- Lever head that opens a motor's spring brake by hand, by lifting two studs together.
- Datum: shaft axis, x toward the hand rod.
- Studs: M5, parallel to the shaft, at y = ±51, with flat washers 15 across to lift by 0.3 after 2 of play. The washers must stay flat on their nuts as the yoke swings 14°.
- Return springs, 9 outside, sit round the studs under the washers.
- Pivots: two 5.9 pins along y at x = -10, in forks with gaps from y = 43 to 60.5, of which the outer 1.5 is kept for a clip.
- Between the studs stands a round turret, 82 across, with a lobe out to x = 51.
- Hand rod: 6 diameter, with an M5 end; its tip is at x = 165.
- Load: 1,130 N on the studs in use; 200 N at the rod's tip at worst.
- It stands uncovered at the motor's rear, in dusty halls, and must not rust. 1,500 a year.

The yoke must go round the turret, so it is a wishbone: two legs from the studs that meet in an arch at x = 87. The legs pass the turret with over 3.5 to spare, and the eyes round the studs with 2.5.

Such a shape, with bosses and pockets, would waste most of a milled block, so it is investment cast in 42CrMo4 and hardened to 30 HRC. The legs are 4 wide and 12 deep in the direction of the push. At 200 N each takes about 15.7 N m near the stud, or 164 MPa, and their slope adds some torsion.

The washers bear on ridges of radius 6, which roll under them as the yoke swings. The stud holes are 7 wide, and the springs' pockets are stretched by 2 for the same swing.

The rod's boss has a plain socket, 6.1 and 10 deep, ahead of its thread, so that the full shank and not the threaded end takes the bending. Pivots and thread are drilled in a jig. Bare 42CrMo4 would rust, so the drilled yoke is zinc plated all over and then painted, with its ridges, bores and thread masked from the paint.

The part in CadQuery (millimetres):

```python
"""Release yoke."""

import math
import cadquery as cq

REAR_D = 148
BRAKE_R = 51  # from the shaft axis to each stud
YOKE_T = 12
YOKE_BAND = 4
ARCH_CENTRE, ARCH_R, LEG_ANGLE = 58, 29, 20
YOKE_BOSS_D, YOKE_BOSS_FROM, YOKE_BOSS_TO, YOKE_BOSS_BEVEL = 13, 74, 92, 1.5
EYE_D, EYE_HOLE, EYE_POCKET, EYE_POCKET_DEPTH, RIDGE_R, RIDGE_H = 15, 7, 9.6, 7, 6, 2.5
EYE_STRETCH, EYE_HOLE_BACK = 2, 0.5  # room for spring and stud as the yoke swings
PIVOT_OFFSET = 10
PIVOT_D = 6
TAIL_W = 14
ROD_D = 6
ROD_SOCKET = 10
ROD_PLAY = 0.1
ROD_THREAD_D = 5
RIDGE_Z = YOKE_T / 2 + RIDGE_H - RIDGE_R

STUDS = [(0, BRAKE_R), (0, -BRAKE_R)]


def wishbone(radius):
    """An arch of that radius whose legs spread toward the studs."""
    angle = math.radians(LEG_ANGLE)
    foot = (ARCH_CENTRE + radius / math.sin(angle)) * math.tan(angle)
    x, y = ARCH_CENTRE + radius * math.sin(angle), radius * math.cos(angle)
    return (
        cq.Workplane("XY")
        .moveTo(0, -foot)
        .lineTo(x, -y)
        .threePointArc((ARCH_CENTRE + radius, 0), (x, y))
        .lineTo(0, foot)
        .close()
        .extrude(YOKE_T / 2, both=True)
    )


def yoke_casting():
    """Investment casting; z = 0 is its middle plane, and the studs stand on the y axis."""
    half = YOKE_T / 2
    eyes = [(EYE_STRETCH / 2, y) for _, y in STUDS]
    tail = PIVOT_OFFSET + half

    # the washers rock on these
    ridge = (
        cq.Workplane("XZ")
        .circle(RIDGE_R)
        .extrude(EYE_D / 2, both=True)
        .intersect(
            cq.Workplane("XY", origin=(0, 0, half - RIDGE_Z - 1))
            .circle(TAIL_W / 2 - 0.2)
            .extrude(YOKE_T)
        )
    )
    boss = (
        cq.Workplane("YZ", origin=(YOKE_BOSS_FROM, 0, 0))
        .circle(YOKE_BOSS_D / 2)
        .extrude(YOKE_BOSS_TO - YOKE_BOSS_FROM)
        .faces(">X")
        .chamfer(YOKE_BOSS_BEVEL)
    )
    # pockets of the return springs
    pockets = (
        cq.Workplane("XY", origin=(0, 0, half - EYE_POCKET_DEPTH))
        .pushPoints(eyes)
        .slot2D(EYE_STRETCH + EYE_POCKET, EYE_POCKET)
        .extrude(EYE_POCKET_DEPTH + 2 * RIDGE_H)
    )

    casting = (
        wishbone(ARCH_R)
        .cut(wishbone(ARCH_R - YOKE_BAND))
        .union(
            cq.Workplane("XY")
            .pushPoints(eyes)
            .slot2D(EYE_STRETCH + EYE_D, EYE_D)
            .extrude(half, both=True)
        )
        .union(
            cq.Workplane("XY")
            .pushPoints([(x - tail / 2, y) for x, y in STUDS])
            .rect(tail, TAIL_W)
            .extrude(half, both=True)
        )
        .edges("|Y and <X")
        .fillet(half - 0.5)
        .union(boss)
    )
    for x, y in STUDS:
        casting = casting.union(ridge.translate((x, y, RIDGE_Z)))
    return casting.cut(pockets)


stud_holes = (
    cq.Workplane("XY")
    .pushPoints([(-EYE_HOLE_BACK, y) for _, y in STUDS])
    .circle(EYE_HOLE / 2)
    .extrude(-YOKE_T)
)
pivot_hole = (
    cq.Workplane("XZ", origin=(-PIVOT_OFFSET, 0, 0))
    .circle(PIVOT_D / 2)
    .extrude(REAR_D / 2, both=True)
)
boss_end = cq.Workplane("YZ", origin=(YOKE_BOSS_TO, 0, 0))
rod_socket = boss_end.circle((ROD_D + ROD_PLAY) / 2).extrude(-ROD_SOCKET)
rod_thread = (
    cq.Workplane("YZ", origin=(YOKE_BOSS_TO, 0, 0))
    .circle(ROD_THREAD_D / 2)
    .extrude(YOKE_BOSS_FROM - YOKE_BOSS_TO)
)

result = yoke_casting().cut(stud_holes).cut(pivot_hole).cut(rod_socket).cut(rod_thread)
```
